Design a soft skirt that hangs under a pool cleaner beside each suction intake, so that the incoming water scours the pool floor. The cleaner runs both ways, and dirt up to 5 mm high must pass under the skirt in either direction.

The underside of the base is the datum; the pool floor is 20 mm below it. A groove there is 3 mm wide, 135 long and 5 deep, formed by rims that hang down. Above it the base is 3.5 mm thick, with four 2.6 mm holes in line, 38 mm apart. During assembly the base is an open tub, and a hand can reach the holes from above; the filter that comes later lies 50 mm over them. The intake is 127 mm long, parallel to the groove and 28 mm away between centre lines, with its mouth 7.5 mm below the datum.

The skirt will meet grit, wrinkles in the liner and chlorine. It should go in without tools or glue. We build 20,000 cleaners a year with two skirts each.

To let 5 mm of dirt through, the edge hangs 14 mm below the base, which leaves 6 mm. That is still lower than the intake's mouth, so on the skirt's side water has to come in close to the floor. The other three sides have no skirt and are open for the whole 12.5 mm under the mouth, so by area only about a quarter of the water passes under the skirt. The skirt is 134 mm long and covers the whole intake.

It has to yield to a wrinkle and spring back either way, in chlorinated water, so I press it from EPDM. The root is 2.8 mm thick and fills the groove, whose rims hold it upright. Below them the blade thins from 1.8 to 1.2 mm at the edge, and bends there.

Four pegs are part of the same piece. Each has a barb 3.8 mm across for the 2.6 mm hole, and a thin tail 10 mm long. The tail goes through first, and pulling it draws the barb after it. The piece lies flat in the press, with the mould parted through the pegs.

The model, in OpenSCAD:

```openscad
// Squeegee. A skirt beside each intake: the suction scours the floor under it, and dirt passes it either way. Its pegs are pulled through the base

$fn = 96;
eps = 0.01;

BASE_WALL = 3.5;
FLOOR_Z = 20;
SQUEEGEE_L = 134;
SQUEEGEE_GAP = 6;
SQUEEGEE_PEG_D = 2.6;
SQUEEGEE_PEGS = [38, 4];  // pitch, count
GROOVE = [3, 5];
PEG_TAIL = 10;

// A closed outline from its right half.
function mirrored(points) = concat(
    points,
    [for (i = [len(points) - 1 : -1 : 0]) if (points[i][0] != 0) [-points[i][0], points[i][1]]]
);

// A barbed rubber peg. Its thin tail comes through the hole first; the barb is pulled through by it.
module peg(d) {
    tail = 0.3 * d + 0.1;
    barb = BASE_WALL + 3;
    rotate_extrude()
        polygon([
            [0, -eps],  // rooted in the blade
            [d / 2, -eps],
            [d / 2, BASE_WALL],
            [d / 2 + 0.6, BASE_WALL],
            [tail, barb],
            [tail - 0.1, barb + PEG_TAIL],
            [0, barb + PEG_TAIL]
        ]);
}

half = GROOVE[0] / 2 - 0.1;

module blade() {
    rotate([90, 0, 0])
        linear_extrude(height = SQUEEGEE_L, center = true)
            polygon(mirrored([
                [0.6, SQUEEGEE_GAP - FLOOR_Z],
                [0.9, -GROOVE[1] - 2],
                [half, -GROOVE[1]],
                [half, 0]
            ]));
}

union() {
    blade();
    for (i = [0 : SQUEEGEE_PEGS[1] - 1])
        translate([0, (i - (SQUEEGEE_PEGS[1] - 1) / 2) * SQUEEGEE_PEGS[0], 0])
            peg(SQUEEGEE_PEG_D);
}
```
